This is the top cover of a pallet truck's battery box, which a fitter lifts off to reach the battery plug. With x from the outer face of the box's 8 mm front plate and z from the floor, the box is 748 mm wide, its front and rear plates end at z = 995, the front one has three M6 threads at z = 982, one in the middle of its width and one 300 mm to each side, and its side walls have a step at z = 903 that runs from x = 357 to 372. Battery cables leave the rear plate at z = 942 and bulge to about x = 355, all of which must be covered, while nothing may pass x = 372.5, or fingers could be caught against the frame behind as the box moves; two flat 2 mm cheeks close the ends, and 150 are made a year.

One sheet wraps front, top and back, so the only seams are at the two cheeks. I use 2 mm DC01, which folds and rolls cleanly. The sheet weighs about 6 kg, so one person can lift it off.

The front lip hangs 55 mm down over the box's front plate, to z = 970. Three M6 screws go through it into threads in that plate, so the lid comes off from the front with one key.

The top is at z = 1,025, clear above both plates. The back face stands at x = 372, just inside the limit, which leaves about 15 mm behind the cables. It runs down to z = 905, 2 mm above the step in the side walls, so only that narrow gap is left.

The rear top edge is rolled to an inner radius of 24 mm; the front one is folded to 4. The sheet is the box's full 748 mm wide, and the cheeks are welded inside its ends.

CAD program (build123d, mm):

```python
"""Lid."""

import math
from build123d import *

CLEAR = {3: 3.4, 4: 4.5, 5: 5.5, 6: 6.6, 8: 9, 10: 11, 12: 13.5}
BOX_L = 372
BOX_W = 748
BOX_TOP = 995
LID_T = 2
LID_TOP = 1025
LID_END = BOX_L
LID_SKIRT = 905
LID_R = 24
LID_SCREWS = [(y, 982) for y in (-300, 0, 300)]


def rounded(corners, close=True):
    """A wire through corners (u, v); a corner (u, v, r) is rounded."""
    points, stops = [Vector(*c[:2]) for c in corners], []
    for k, corner in enumerate(corners):
        p = points[k]
        if len(corner) < 3:
            stops.append((p, None, p))
            continue
        a, b = (points[k - 1] - p).normalized(), (points[(k + 1) % len(points)] - p).normalized()
        half, r = math.acos(a.dot(b)) / 2, corner[2]
        stops.append((p + a * (r / math.tan(half)), p + (a + b).normalized() * (r / math.sin(half) - r), p + b * (r / math.tan(half))))
    edges = []
    for k, (start, middle, end) in enumerate(stops):
        if middle is not None:
            edges.append(Edge.make_three_point_arc(start, middle, end))
        following = stops[(k + 1) % len(stops)][0]
        if (close or k + 1 < len(stops)) and (following - end).length > 1e-6:
            edges.append(Edge.make_line(end, following))
    return Wire(edges)


def sheet_faces(t, path):
    """Both faces of sheet that lies to the left of a path; a corner's third value is its inner radius."""
    points = [Vector(*c[:2]) for c in path]
    normals = [Vector(0, 0, 1).cross(b - a).normalized() for a, b in zip(points, points[1:])]
    right, left = [], []
    for corner, p, a, b in zip(path, points, [normals[0], *normals], [*normals, normals[-1]]):
        q, turns_left = p + (a + b) * (t / (1 + a.dot(b))), a.cross(b).Z > 0
        right.append((p.X, p.Y, *[r + t * turns_left for r in corner[2:]]))
        left.append((q.X, q.Y, *[r + t * (not turns_left) for r in corner[2:]]))
    return right, left


class Fold(BaseSketchObject):
    """The section of bent sheet, t thick, to the left of a path."""

    def __init__(self, t, *path):
        right, left = sheet_faces(t, path)
        super().__init__(Face(rounded(right + left[::-1])))


LID_PATH = [(LID_END, LID_SKIRT), (LID_END, LID_TOP, LID_R), (-LID_T, LID_TOP, 4), (-LID_T, BOX_TOP - 25)]

with BuildPart() as part:
    with BuildSketch(Plane.XZ):
        Fold(LID_T, *LID_PATH)
    extrude(amount=BOX_W / 2, both=True)
    with BuildSketch(Plane.YZ):
        with Locations(*LID_SCREWS):
            Circle(CLEAR[6] / 2)
    extrude(amount=-LID_T, mode=Mode.SUBTRACT)

result = part.part
```
